Each removable wing of a drone slides onto carbon joiners, which carry all bending. This piece only keeps the wing from sliding off. x runs outward from the centreline, in mm.

- It bridges the joint between two level seats: an M3 thread in the fuselage at x 114, and one in the wing at x 135 when fully home.
- The fuselage's recess is 13 wide and starts at x 107.5.
- A foam seal holds the wing 0.6 out of place; fastening must draw it in.
- Two are fitted to each wing, but one alone must hold a 2 kg panel at 3 g sideways, so about 60 N.
- Crews remove it at every flight site with a hex key.
- 160 a year.

The last 0.6 mm of travel decides the form. Plain holes would leave the wing wherever the clearance let it lie. Countersunk holes at the exact 21 mm pitch make each screw's cone push toward its centre, which pulls the wing in against the foam. Both screws must be able to start first, though: with the wing 0.6 mm out the threads stand 21.6 mm apart, and M3 screws in the usual 3.4 mm holes would reach only 21 + 2 × 0.2 = 21.4 mm. Both holes are therefore 3.8 mm, which reaches 21 + 2 × 0.4 = 21.8 mm. Crews must start both screws before they tighten either: a tight one centres the strap, and the other then reaches only 21 + 0.4 = 21.4 mm.

A 90° countersink for an M3 head is 1.5 mm deep over a 3.8 mm hole, so 3 mm of sheet keeps a cylindrical land below it. The strap is 12 mm wide with round ends and 33 mm long, which clears the recess by 0.5 mm on each side.

About 22 mm² remains at a countersunk 3.8 mm hole: 60 N / 22 mm² = 2.7 MPa, so one strap is ample.

I laser-cut it from 6061-T6 and countersink it in a jig. Tumbling takes off the edges that crews handle, and anodising protects it from wear.

CAD program (build123d, mm):

```python
"""Wing lock. The origin is midway between the screws, at x 124.5 in the brief, on the underside; the countersinks open upward."""

from build123d import *

LOCK_HOLE = 3.8  # both M3 screws can start while the foam holds the wing 0.6 out
SUNK_HEAD = 6.72  # ISO 10642 M3
LOCK_SCREWS = (114, 135)
LOCK_W = 12
LOCK_T = 3

pitch = LOCK_SCREWS[1] - LOCK_SCREWS[0]
with BuildPart() as plate:
    with BuildSketch():
        SlotCenterToCenter(pitch, LOCK_W)
    extrude(amount=LOCK_T)
    with Locations((0, 0, LOCK_T)), GridLocations(pitch, 0, 2, 1):
        CounterSinkHole(LOCK_HOLE / 2, SUNK_HEAD / 2, counter_sink_angle=90)

result = plate.part
```
